This bracket ties a robot mower's rear axle carrier to its plastic housing, and carries the cutting deck's lift and the charging contacts; 10,000 a year, outdoors. From the lower arm pivot (y rearward, z up, x from the centreline), the housing's faces lie at z 69, with screws at (±50, −75) and (±50, −35), and at z 117, with screws at (±50, 65); the carrier stands at z 117 on bolts at (±26, 188) and (±26, 236), and the contacts face rearward at x ±15, y 251, z 105. Two arms 64.6 mm wide swing on 6 mm pins at z 0 and 33, a lift nut's 5 mm pins travel at y −45 from z 2 to 32 and must not turn, and the wheels, at y 200 when straight and as far back as y 324 when steered, bring up to 300 N, or 47 N·m of twist when one wheel carries the rear.

Three jobs meet here with exact positions between them, so one A380 die casting replaces a welded bracket and its jigs. The pivot holes are reamed in line afterwards.

The frame is a channel, open at the top, with 3.5 mm walls that lean 1° so the core draws upward. Its belly slopes up from the pivots to the carrier. At the weakest section, 70 mm ahead of the straight wheels, 300 N gives 21 N·m and about 10 MPa. Wheels steered fully back stand 194 mm behind it, which gives 58 N·m and about 27 MPa, still low for A380. An open channel is weaker in twist: 47,400 × 3.5/1,970 = 84 MPa of shear, if the bolted ends gave no help. That leaves little margin to yield, so it has to be tested.

Flanges at two heights meet the housing. In the side walls, two slots guide the nut's pins and keep the nut from turning. They are open below and narrow to 5.2 mm at the top, where their closed ends stop the lift. Hollow bosses take the carrier's bolts from below. A rib inside the rear wall gives the contact holder's screw its depth.

The part in build123d (millimetres):

```python
"""Tail frame. y runs rearward from the front axle and z up from the ground; the lower arm pivot lies at y 325, z 111."""

import functools
from math import asin, cos, degrees, radians, tan
from build123d import *

CUT, KEEP = Mode.SUBTRACT, Mode.INTERSECT
SIDES = (1, -1)
RIB_DRAFT = 0.6
DIE_DRAFT = 2
CLEAR = {2.9: 3.2, 3: 3.4, 3.5: 3.9, 4: 4.5, 4.2: 4.6, 4.8: 5.3, 5: 5.5}


def slope(angle):
    return tan(radians(angle))


WHEELBASE = 525
CUT_RANGE = (20, 95)
FRAME_T = 3.5
CARRIER_Z = (240, 276)
CARRIER_BOLTS, CARRIER_FOOT_Z, BOLT_SEAT_Z = [(s * 26, y) for s in SIDES for y in (-12, 36)], 228, 220
CONTACTS = [(s * 15, 0) for s in SIDES]
CONTACT_Z = 216
SLEEVE_HOLE_D = 10
ARM_L = 125
ARM_H = 14
ARM_PIN_D = 6
ARM_Y = 325
ARM_Z = (111, 144)
DECK_PIVOT_Z = (39, 72)
SPINDLE_Y = 280
NUT_PIN = (5, 30)
TAIL_X = 36
TAIL_SCREWS = [(s * 50, y) for s in SIDES for y in (250, 290)]
TAIL_UPPER_SCREWS = [(s * 50, 390) for s in SIDES]
TUB_FLOOR_Z = 180
TUB_STEP_Z = 228
TUB_STEP_Y = 306


def both_sides(half):
    """A closed outline from its half at +x."""
    return list(half) + [(-x, y) for x, y in reversed(half)]


def outline(points, r=0, grow=0):
    """A sketch from corner points, grown outward, with rounded corners."""
    clockwise = sum((b[0] - a[0]) * (b[1] + a[1]) for a, b in zip(points, [*points[1:], points[0]])) > 0
    with BuildSketch(mode=Mode.PRIVATE) as sketch:
        Polygon(*(points[::-1] if clockwise else points), align=None)
        if grow:
            offset(amount=grow, kind=Kind.INTERSECTION)
        if r:
            fillet(sketch.vertices(), r)
    return sketch.sketch


def box_outline(x0, x1, y0, y1, r=0):
    return outline([(x0, y0), (x1, y0), (x1, y1), (x0, y1)], r)


def prism(sketch, wide, narrow, draft=0, mode=Mode.ADD, on=Plane.XY):
    """The sketch, extruded from height wide to height narrow above the plane, and drafted that way."""
    face = on.offset(wide) * sketch.face()
    way = on.z_dir * (1 if narrow > wide else -1)
    return extrude(face if face.normal_at().dot(way) > 0 else -face, abs(narrow - wide), dir=way, taper=draft, mode=mode)


def across(points, reach=400, mode=Mode.ADD):
    """An outline of y and z, extruded to both sides."""
    return prism(outline(points), -reach, reach, mode=mode, on=Plane.YZ)


def posts(spots, root, tip, d, draft=RIB_DRAFT, mode=Mode.ADD, on=Plane.XY):
    """Round bosses or cored holes of diameter d at the tip, growing toward the root."""
    height, way = abs(tip - root), on.z_dir * (1 if tip > root else -1)
    bases = [Plane(on.from_local_coords((x, y, root)), z_dir=way) for x, y in spots]
    wide = d / 2 + height * slope(draft)
    return add([Solid.make_cone(wide, d / 2, height, base) if draft else Solid.make_cylinder(d / 2, height, base) for base in bases], mode=mode)


def holes(spots, mouth, floor, d, on=Plane.XY):
    return posts(spots, mouth, floor, d, 0, CUT, on)


def rib(a, b, root, tip, t, draft=RIB_DRAFT, mode=Mode.ADD, on=Plane.XY):
    """A drafted rib from a to b, t thick at its root."""
    side = Vector(b[1] - a[1], a[0] - b[0]).normalized() * t / 2
    corners = [(p[0] + k * side.X, p[1] + k * side.Y) for p, k in ((a, 1), (b, 1), (b, -1), (a, -1))]
    return prism(outline(corners), root, tip, draft, mode, on)


def facing(point, normal):
    return Plane(point, z_dir=normal)


def faceted(planes, inset=0, open_at=(), paired=True):
    """The convex body behind the planes (and their twins at -x), all moved in by inset but for those in open_at."""
    moved = [p.offset(-inset) for p in planes] + list(open_at)
    twins = [facing((-p.origin.X, p.origin.Y, p.origin.Z), (-p.z_dir.X, p.z_dir.Y, p.z_dir.Z)) for p in moved if paired and abs(p.z_dir.X) > 1e-6]
    with BuildPart(mode=Mode.PRIVATE) as body:
        Box(1600, 1600, 1600)
        for plane in moved + twins:
            split(bisect_by=plane, keep=Keep.BOTTOM)
    return body.part


FRAME_Z = TUB_FLOOR_Z - FRAME_T
TAIL_BELLY = [(333, 98), (352, 135), (385, 175), (500, 205), (WHEELBASE + 51, 205)]  # as y and z
TAIL_EDGE = [(238, TUB_FLOOR_Z), (TUB_STEP_Y + 1, TUB_FLOOR_Z), (TUB_STEP_Y + 4, TUB_STEP_Z), (455, TUB_STEP_Z), (490, CARRIER_Z[0] - 1), (562, CARRIER_Z[0] - 1), (570, CARRIER_FOOT_Z - 1), (600, CARRIER_FOOT_Z - 1)]
TAIL_JAW = [(239, 166), (262, 104), (300, 98), (327, 98)]
TAIL_BOLTS = [(x, WHEELBASE + y) for x, y in CARRIER_BOLTS]
TAIL_LEAN, TAIL_RIB_T = 0.04, 8
TAIL_FACE = Plane((0, TAIL_BELLY[-1][0] + TAIL_LEAN * (CONTACT_Z - TAIL_BELLY[-1][1]), CONTACT_Z), x_dir=(1, 0, 0), z_dir=(0, 1, -TAIL_LEAN))


def arm_angle(height):
    return degrees(asin((height + DECK_PIVOT_Z[0] - ARM_Z[0]) / ARM_L))


def nut_height(height):
    """Where the pins of the lift nut stand at that cutting height; the upper arm lies loose on them."""
    return ARM_Z[1] + (ARM_Y - SPINDLE_Y) * slope(arm_angle(height)) - (ARM_H + NUT_PIN[0]) / 2 / cos(radians(arm_angle(height)))


@functools.cache
def tail_form(inset=0):
    walls = [facing((TAIL_X, 0, TAIL_BELLY[0][1]), (1, 0, -slope(1))), TAIL_FACE]
    with BuildPart() as form:
        prism(outline([(200, 60), (TAIL_BELLY[0][0] - 19, 60)] + TAIL_BELLY[1:-1] + [(640, TAIL_BELLY[-1][1]), (640, 280), (200, 280)], grow=-inset), -60, 60, on=Plane.YZ)
        add(faceted(walls, inset), mode=KEEP)
    return form.part


def nut_slot(side):
    """The way of one pin of the lift nut; its upper end stops the lift."""
    pin = NUT_PIN[0] / 2
    way = outline([(SPINDLE_Y + y, z) for y, z in both_sides([(pin + 0.9, 90), (pin + 0.1, nut_height(CUT_RANGE[1]) + pin)])])
    return prism(way, side * (TAIL_X - FRAME_T), side * 100, -DIE_DRAFT, Mode.PRIVATE, Plane.YZ)


def tail_frame_casting():
    slots = [nut_slot(s) for s in SIDES]
    with BuildPart() as frame:
        add(tail_form())
        for level, (y0, y1) in ((TUB_FLOOR_Z, (240, 300)), (TUB_STEP_Z, (372, 406))):
            prism(box_outline(-59, 59, y0, y1, 6), level, level - FRAME_T, 1)
            for s in SIDES:
                rib((s * TAIL_X, (y0 + y1) / 2 - 11), (s * 56, (y0 + y1) / 2 - 11), level - 1, level - 13, 3.4, DIE_DRAFT)
        add(tail_form(FRAME_T), mode=CUT)
        across(TAIL_EDGE + [(600, 300), (190, 300), (190, 50), (340, 50), (340, 98)] + TAIL_JAW[::-1], mode=CUT)
        belly = TAIL_BELLY[-1][1]
        posts(TAIL_BOLTS, belly + 2, CARRIER_FOOT_Z, 14, 1.5)
        for x, y in TAIL_BOLTS:
            rib((x, y), (x * 1.4, y), belly + 2, CARRIER_FOOT_Z, 9.6, 1.5)
        rib((0, TAIL_BELLY[-1][0] - TAIL_RIB_T), (0, TAIL_BELLY[-1][0] - 1), belly + 2, CONTACT_Z + 6, 9.6, 1.5)
        posts(TAIL_BOLTS, belly, BOLT_SEAT_Z, 9.4, DIE_DRAFT, CUT)
        add(slots, mode=CUT)
    return frame.part


casting = tail_frame_casting()
with BuildPart() as frame:
    add(casting)
    holes(TAIL_BOLTS, CARRIER_FOOT_Z, BOLT_SEAT_Z, CLEAR[5])
    holes(TAIL_SCREWS, TUB_FLOOR_Z, FRAME_Z, CLEAR[4.8])
    holes(TAIL_UPPER_SCREWS, TUB_STEP_Z, TUB_STEP_Z - FRAME_T, CLEAR[4.8])
    holes([(ARM_Y, z) for z in ARM_Z], -50, 50, ARM_PIN_D, Plane.YZ)
    holes(CONTACTS, 0, -FRAME_T - 0.5, SLEEVE_HOLE_D, TAIL_FACE)
    holes([(0, 0)], 0, -TAIL_RIB_T - 1, 4, TAIL_FACE)

result = frame.part
```
